Inside a robot's hollow forearm, a cable bundle must be tied beside a motor, so that the twist of the joint behind it does not reach the plugs.

The datum is an M4 thread in the plate that carries the motor; a second M4 thread is 11 mm below it. "Inward" is toward the motor.
- The bundle, 10 mm thick, runs square to the plate. Tie it 100 mm back from the plate, 14.5 mm inward and 19 mm below the datum.
- The forearm's wall lies 10 mm outward of the datum at the plate. It closes in to 4 mm inward of the datum at 110 mm back.
- The motor's axis is 46 mm inward, level with the datum. Its flange is 60 mm square and 8 thick; the body behind it is 60 mm across the flats and 61 across its cut corners.
- The motor's sockets are in a block on its outward side, 4 to 19 mm inward of the datum, 10 to 28 mm back from the plate, and reaching 16 mm above and below the datum. The plugs go in from the back.
- Bundle pull: 20 N.
- A dry place, out of sight. 400 a year.

Wall and motor leave a narrow gap that drifts inward as it goes back. A bent strip of sheet can follow it: 3 mm DC01, laser-cut, bent once and zinc-plated.

The foot is 20 mm wide and lies on the plate, with a 4.5 mm hole for each thread. From its lower end a tongue reaches 110 mm back, its face under the bundle. Going back, the tongue leans 12 mm inward and narrows from 20 to 12 mm. If it ran straight back from the foot, its outer edge would meet the wall before the tie point. Leaning, it passes between the wall and the motor's cut corner.

At the end it is straight for about 20 mm, so a tie sits square on it, with 10 mm of metal beyond. The pull is small: 20 N × 97 mm on a section of 20 × 3 mm gives 65 MPa at the bend.

The model, in CadQuery:

```python
"""Tie mount. The foot lies on the plate at z = 0 and the tongue runs back along +z; +x is down and +y is outward. The datum thread is at x = -27, y = 4."""

import cadquery as cq

CLEARANCE = {4: 4.5}

TIE_T = 3
TIE_HALF = 20
ANGLE_FOOT = -34
TIE_MOUNT_HALF, TIE_MOUNT_TONGUE = 10, [(10, 24), (-6, 88), (-6, 110), (-18, 110), (-18, 88), (-10, 24)]
TIE_MOUNT_SCREWS = [(-27, 4), (-16, 4)]

t, half = TIE_T, TIE_MOUNT_HALF

# The bent strip
angle = (
    cq.Workplane("XZ")
    .polyline([(ANGLE_FOOT, 0), (0, 0), (0, 120), (-t, 120), (-t, t), (ANGLE_FOOT, t)])
    .close()
    .extrude(TIE_HALF, both=True)
    .edges("|Y").edges(cq.selectors.NearestToPointSelector((0, 0, 0)))
    .fillet(2 * t)
    .edges("|Y").edges(cq.selectors.NearestToPointSelector((-t, 0, t)))
    .fillet(t)
)

# Its outline, seen along x
tongue = (
    cq.Workplane("YZ", origin=(ANGLE_FOOT, 0, 0))
    .polyline([(-half, 0), (half, 0), *TIE_MOUNT_TONGUE])
    .close()
    .extrude(-ANGLE_FOOT)
    .edges("|X").edges(cq.selectors.BoxSelector((ANGLE_FOOT, -20, 20), (0, 20, 92)))
    .fillet(10)
    .edges("|X").edges(">Z")
    .fillet(2)
)

# Screw holes
holes = cq.Workplane("XY").pushPoints(TIE_MOUNT_SCREWS).circle(CLEARANCE[4] / 2).extrude(t)

result = angle.intersect(tongue).cut(holes)
```
